This part stands on the base plate of a robot's lift, over a belt whose pulleys reach 23.3 mm high, and carries the ball screw's fixed bearing and the lift motor. From the robot's axis and the base plate (y back), the bearing seats at (−62.5, −70, 51) with a 36 mm pilot 17 mm deep and four M4 screws on a 44 mm circle; the motor seats shaft down at (−0.5, −86, 36) with a 50 mm spigot and four M5 screws on a 70 mm circle, and slides 3 mm along the line between both axes; a 12 mm strut from above stands at (−45.7, −110.4, 36), its M5 screw rising from the base, which has further M5 screws at (−98, −53), (41, −66) and (41, −102). An M4 cable clip sits on the right at y −56, z 30, a wall surrounds the axis at 126 mm, the screw pulls with up to 7.4 kN, and 150 are needed yearly.

Bearing and motor need seats at different heights over one belt, held stiffly to each other. One block of 6061-T6 is milled for this, legs first.

The legs are 28 mm high, which clears the pulleys. Under the motor the plate is 8 mm thick. At the ball screw it grows to 23 mm, so the bearing's 17 mm pilot is held over its full depth and the M4 threads can be 11.5 mm deep. An upward pull of 7.4 kN on four M4 screws is 7,400 / (4 × 8.78) = 211 MPa, which stainless screws bear.

When the screw pulls up, the bridge presses against the strut. The strut stands over a leg of its own, and its screw passes through that leg.

The motor's spigot and screws sit in slots that give the 3 mm of belt travel. Under each screw slot a channel, 8.2 mm wide and 1.5 mm deep, keeps the M5 nut from turning. The outline is cut to a 125 mm radius, inside the wall.

The model, in FreeCAD:

```python
"""Lift bridge. Carries the screw's fixed bearing and, in slots that tension their belt, the lift motor; z = 0 on the base plate, the origin on the robot's axis."""

import math
import FreeCAD as App
import Part
from FreeCAD import Vector

CAN_D, CAN_T = 254, 0.8
FRAME_D = CAN_D - 2 * CAN_T - 0.4
BASE_T = 10
RING_CIRCLE = 239
PLATE_CLIP_THREAD = 6.5
BRIDGE_CLIP_AT = (-56, 40)
SCREW_AT = (-62.5, -70)
SCREW_SHOULDER = 73
SUPPORT = dict(square=44, flange=54, thick=10, circle=44, pilot=36, seat=17, inner=31, ring=19.8)  # FK12
LIFT_MOTOR_AT, LIFT_MOTOR_Z = (-0.5, -86), 46
SUPPORT_Z = SCREW_SHOULDER - 2 - SUPPORT["thick"]
BRIDGE_UNDER = 38
BELT_TAKE_UP = 3
BRIDGE_X, BRIDGE_Y, BRIDGE_LEG, BRIDGE_BOSS = (-105, 48), (-119, -45), 14, (-37, -95)  # boss: its inner corner
BRIDGE_FEET, BRIDGE_FRONT_LEG = [(-98, -53), (41, -66), (41, -102)], ((-56, -36), -102)  # the leg's sides and its back
NUT_CHANNEL = (8.2, 1.5)
MOTOR_400 = dict(square=60, circle=70, hole=5.5, spigot=50, proud=3, flange=7.5, shaft=14, out=30, key=5, centre=5, length=136, encoder=56)
CLEARANCE = {1.6: 1.8, 2: 2.4, 3: 3.4, 4: 4.5, 5: 5.5, 6: 6.6}
COARSE = {1.6: 0.35, 2: 0.4, 3: 0.5, 4: 0.7, 5: 0.8, 6: 1, 10: 1.5}
FLIP = App.Rotation(Vector(1, 0, 0), 180)
TO_RIGHT = App.Rotation(Vector(0, 1, 0), 90)


def circle(d, count, start=0):
    return [(d / 2 * math.cos(a), d / 2 * math.sin(a)) for a in (math.radians(start + 360 * k / count) for k in range(count))]


def bearing_to(start, end):
    return math.degrees(math.atan2(end[1] - start[1], end[0] - start[0]))


def about(centre, points):
    return [(centre[0] + x, centre[1] + y) for x, y in points]


def above(points, z):
    """Mouths of holes, or seats of screws, on a face that looks up."""
    return [App.Placement(Vector(x, y, z), App.Rotation()) for x, y in points]


def below(points, z):
    return [App.Placement(Vector(x, y, z), FLIP) for x, y in points]


def disc(d, z0, z1, at=(0, 0)):
    return Part.makeCylinder(d / 2, z1 - z0, Vector(at[0], at[1], z0))


def slots(points, length, width, z0, z1, angle=0):
    h, r = length / 2, width / 2
    outline = Part.Wire([
        Part.LineSegment(Vector(-h, -r, 0), Vector(h, -r, 0)).toShape(),
        Part.Arc(Vector(h, -r, 0), Vector(h + r, 0, 0), Vector(h, r, 0)).toShape(),
        Part.LineSegment(Vector(h, r, 0), Vector(-h, r, 0)).toShape(),
        Part.Arc(Vector(-h, r, 0), Vector(-h - r, 0, 0), Vector(-h, -r, 0)).toShape(),
    ])
    slot = Part.Face(outline).extrude(Vector(0, 0, z1 - z0))
    turn = App.Rotation(Vector(0, 0, 1), angle)
    return [slot.transformed(App.Placement(Vector(x, y, z0), turn).toMatrix()) for x, y in points]


def bar(x, y, z):
    return Part.makeBox(x[1] - x[0], y[1] - y[0], z[1] - z[0], Vector(x[0], y[0], z[0]))


def tap(mouths, m, depth):
    """A blind thread; its core hole runs two pitches further."""
    core, end = m - COARSE[m], -depth - 2 * COARSE[m]
    profile = [(0, 0), (m, 0), (m, -depth), (core, -depth), (core, end), (0, end - 0.3 * core), (0, 0)]
    section = Part.Face(Part.makePolygon([Vector(d / 2, 0, z) for d, z in profile]))
    hole = section.revolve(Vector(0, 0, 0), Vector(0, 0, 1), 360)
    return [hole.transformed(mouth.toMatrix()) for mouth in mouths]


SUPPORT_SCREWS = circle(SUPPORT["circle"], 4, 45)
LIFT_MOTOR_SCREWS = circle(MOTOR_400["circle"], 4, 45)
RING_SCREWS = circle(RING_CIRCLE, 8, 22.5)
LIFT_HEADING = bearing_to(SCREW_AT, LIFT_MOTOR_AT)
STAY_AT = RING_SCREWS[5]  # the strut; its upper end takes the place of one of the eight screws in a ring overhead
BRIDGE_CLIP = App.Placement(Vector(BRIDGE_X[1], BRIDGE_CLIP_AT[0], BRIDGE_CLIP_AT[1] - BASE_T), TO_RIGHT)

under, motor, support = (z - BASE_T for z in (BRIDGE_UNDER, LIFT_MOTOR_Z, SUPPORT_Z))
(x0, x1), (y0, y1), screws_at = BRIDGE_X, BRIDGE_Y, about(LIFT_MOTOR_AT, LIFT_MOTOR_SCREWS)

bridge = bar(BRIDGE_X, BRIDGE_Y, (under, motor)).multiFuse([
    bar((x0, BRIDGE_BOSS[0]), (BRIDGE_BOSS[1], y1), (under, support)),
    bar((x0, x0 + BRIDGE_LEG), (SCREW_AT[1] - 10, y1), (0, under)),
    bar((x1 - BRIDGE_LEG, x1), BRIDGE_Y, (0, under)),
    bar(BRIDGE_FRONT_LEG[0], (y0, BRIDGE_FRONT_LEG[1]), (0, under)),
]).removeSplitter()
bridge = bridge.common(disc(FRAME_D - 2, 0, support))
bridge = bridge.cut(disc(SUPPORT["pilot"], under, support, SCREW_AT))
bridge = bridge.cut(slots([LIFT_MOTOR_AT], BELT_TAKE_UP, MOTOR_400["spigot"] + 0.2, under, motor, LIFT_HEADING))
bridge = bridge.cut(slots(screws_at, BELT_TAKE_UP, CLEARANCE[5], under, motor, LIFT_HEADING))
bridge = bridge.cut(slots(screws_at, BELT_TAKE_UP + 4, NUT_CHANNEL[0], under, under + NUT_CHANNEL[1], LIFT_HEADING))
bridge = bridge.cut(tap(above(about(SCREW_AT, SUPPORT_SCREWS), support), 4, 11.5))
bridge = bridge.cut(tap(below(BRIDGE_FEET, 0), 5, 14))
bridge = bridge.cut(disc(CLEARANCE[5], 0, motor, STAY_AT))
bridge = bridge.cut(tap([BRIDGE_CLIP], 4, PLATE_CLIP_THREAD))

result = bridge.removeSplitter()
Part.show(result)
```
